Overhead, a flat frame of beams carries two moving strapping arches. The cross beams run between its two long beams, and shorter inner beams end against their sides.

Distances from the front long beam's inner face:
- rear long beam's inner face: 2220 mm;
- inner beams' centres: 1030 and 1590 mm.

All these neighbours are 100 mm square tube with their tops level.

Loads and stiffness:
- at worst, with an arch at the end of its travel, each inner beam presses down with 2.2 kN;
- the beam should sag no more than 3 mm, since the arches' guides hang from it.

Also hung from it: light cable ducts. Quantity: 80 a year.

I stay with 100 mm square tube, so the tops and undersides meet the neighbours flush and every joint is a simple square-cut weld. The wall is 4 mm.

Two loads of 2.2 kN give a reaction of 1.8 kN at the front end and a moment of 1.8 x 1.03 = 1.86 kN m under the first inner beam. With a modulus of 45 300 mm³ that is 41 MPa. Putting both loads in the middle overstates the sag, and still gives only 2.1 mm. So S235 is enough.

The length is the clear 2220 mm between the long beams. There are no holes: the inner beams and duct straps are welded to it, and drilling would only add work.

The model, in OpenSCAD:

```openscad
// Frame cross beam.

$fn = 96;

eps = 1;

// box section
w = 100;
h = 100;
wall = 4;
frame_y = [-1360, 960];

length = frame_y[1] - frame_y[0] - w;

module rounded_rectangle(w, h, r) {
    offset(r = r)
        square([w - 2 * r, h - 2 * r], center = true);
}

// A length of bar along x, about the origin.
module stock(length) {
    rotate([90, 0, 90])
        difference() {
            linear_extrude(height = length, center = true)
                rounded_rectangle(w, h, 2 * wall);
            linear_extrude(height = length + 2 * eps, center = true)
                rounded_rectangle(w - 2 * wall, h - 2 * wall, wall);
        }
}

stock(length);
```
